This piece closes the front of an oil-filled thruster motor and joins it to a nose cap. z = 0 is the motor tube's front face, positive into the tube.

- Tube: 130 mm outside; mouth 118 mm to z = 18, then a ramp to 116 at 21. Three M5 screws at z = 11.
- Bearing 6205 (25 x 52 x 15), with its inner end at z = 32.
- Nose cap: 130 outside, 116 bore, on four M4 screws at z = -37. It clamps a diaphragm's flange of 84 mm at z = -44. The diaphragm's piston, 62 across, comes 6 mm past that plane.
- Connector M16 x 1.5 from the side.
- Two M8 mounting bolts on the same side, z = 11, 11 mm either side of centre. They carry a share of 430 N thrust.

Four 4.5 mm leads must get from the motor to the connector, with room to plug them. Oil inside, seawater outside, nearly equal pressure down to 300 m. Eight a year.

Pressure is balanced, so the piece has to locate, seal and pass wires rather than resist the sea. It is turned from 6061 bar.

A collar of 130 mm and 30 mm long continues the tube's outline and gives the connector a spot-faced seat. A spigot stands on each side of it. The rear one fills the tube's wide mouth, then steps down to carry an O-ring in the 116 mm bore, beyond the screw holes. It ends in the bearing's seat, with a shoulder behind.

Ahead of a 17 mm web lies a chamber of 70 mm bore. It clears the piston and is where the leads are plugged together. A 20 mm well, drilled 39 mm off centre, brings them from the motor. It opens into the chamber and leaves 3 mm of wall to the bearing.

The M8 threads enter the web beside the bearing, where the metal is deep enough for them.

The part in CadQuery (millimetres):

```python
"""Main body."""

import math
import cadquery as cq

LEAD_IN = 0.5
SLIP = 0.02
DIAGONALS = (45, 135, 225, 315)
FOOT_BOLT_Z = 11
SQUEEZE = 0.78
RADIAL_SCREW_Z = 11
PITCH = {4: 0.7, 5: 0.8, 8: 1.25}
FINE = 1.5  # pitch of connectors and glands

r, bore_r, mouth_r, splice_r, seal_r = 65, 58, 59, 35, 21
spigot_length, body_length, collar = 32, 30, 14
cord, groove_width = 3, 4
screw, screw_angles, screw_length = 5, (90, 180, 270), 20
nose_screw_length = 16
bearing = (25, 52, 15)
port = 16
mouth = 18
well, well_r, well_angle = 20, 39, 135
play = 0.07


def sin(degrees):
    return math.sin(math.radians(degrees))


def cos(degrees):
    return math.cos(math.radians(degrees))


def radial(r, angle, z=0, y=0):
    """A place on a cylinder about z that looks outward."""
    return cq.Plane((r * cos(angle), r * sin(angle) + y, z), (0, 0, 1), (cos(angle), sin(angle), 0))


def turned(points):
    """Revolves (r, z) points about z."""
    return cq.Workplane("XZ").polyline(points).close().revolve(360, (0, 0), (0, 1))


def plain(at, d, depth, flat=False):
    tip = depth if flat else depth + 0.3 * d
    return turned([(0, 2), (d / 2, 2), (d / 2, -depth), (0, -tip)]).val().moved(at.location)


def tapped(at, m, thread, pitch=0, depth=0):
    pitch = pitch or PITCH[m]
    d = round(m - pitch + 0.01, 1)
    depth = depth or thread + 2.5 * pitch
    return turned([(0, 2), (m / 2, 2), (m / 2, -thread), (d / 2, -thread),
                   (d / 2, -depth), (0, -depth - 0.3 * d)]).val().moved(at.location)


spigot = bore_r - play
seat = (bearing[1] + SLIP) / 2
front_bearing = spigot_length - bearing[2]
groove = spigot_length - 3 - groove_width
bladder = -body_length - collar
wall = r - mouth_r

body = turned([
    (splice_r, bladder), (spigot - LEAD_IN, bladder), (spigot, bladder + LEAD_IN),
    (spigot, -body_length), (r, -body_length), (r, 0),
    # the part of the spigot that fills the tube's wider mouth
    (mouth_r - play, 0), (mouth_r - play, mouth - 1), (spigot, mouth),
    # O-ring groove
    (spigot, groove), (spigot - SQUEEZE * cord, groove),
    (spigot - SQUEEZE * cord, groove + groove_width), (spigot, groove + groove_width),
    (spigot, spigot_length - LEAD_IN), (spigot - LEAD_IN, spigot_length),
    (seat + LEAD_IN, spigot_length), (seat, spigot_length - LEAD_IN), (seat, front_bearing),
    (seal_r, front_bearing), (seal_r, 0), (splice_r, 0),
])

# Screws of the tube
for a in screw_angles:
    body = body.cut(cq.Workplane(obj=tapped(radial(mouth_r, a, RADIAL_SCREW_Z), screw, screw_length - wall + 2)))

# The foot bolts come from the +x side, through the tube into a spigot.
for y in (-FOOT_BOLT_Z, FOOT_BOLT_Z):
    body = body.cut(cq.Workplane(obj=tapped(radial(r - wall, 0, RADIAL_SCREW_Z, y), 8, 21.5)))

# Screws of the nose
for a in DIAGONALS:
    body = body.cut(cq.Workplane(obj=tapped(radial(bore_r, a, bladder + collar / 2), 4, nose_screw_length - r + bore_r + 3)))

# Connector seat and port
body = body.cut(cq.Workplane(obj=plain(radial(r, 0, -body_length / 2), 1.5 * port + 2, 2, flat=True)))
body = body.cut(cq.Workplane(obj=tapped(radial(r - 2, 0, -body_length / 2), port, 11, FINE, r - splice_r + 1)))

# Well
well_at = cq.Plane((well_r * cos(well_angle), well_r * sin(well_angle), spigot_length))
body = body.cut(cq.Workplane(obj=plain(well_at, well, spigot_length + 0.7 * body_length)))

result = body
```
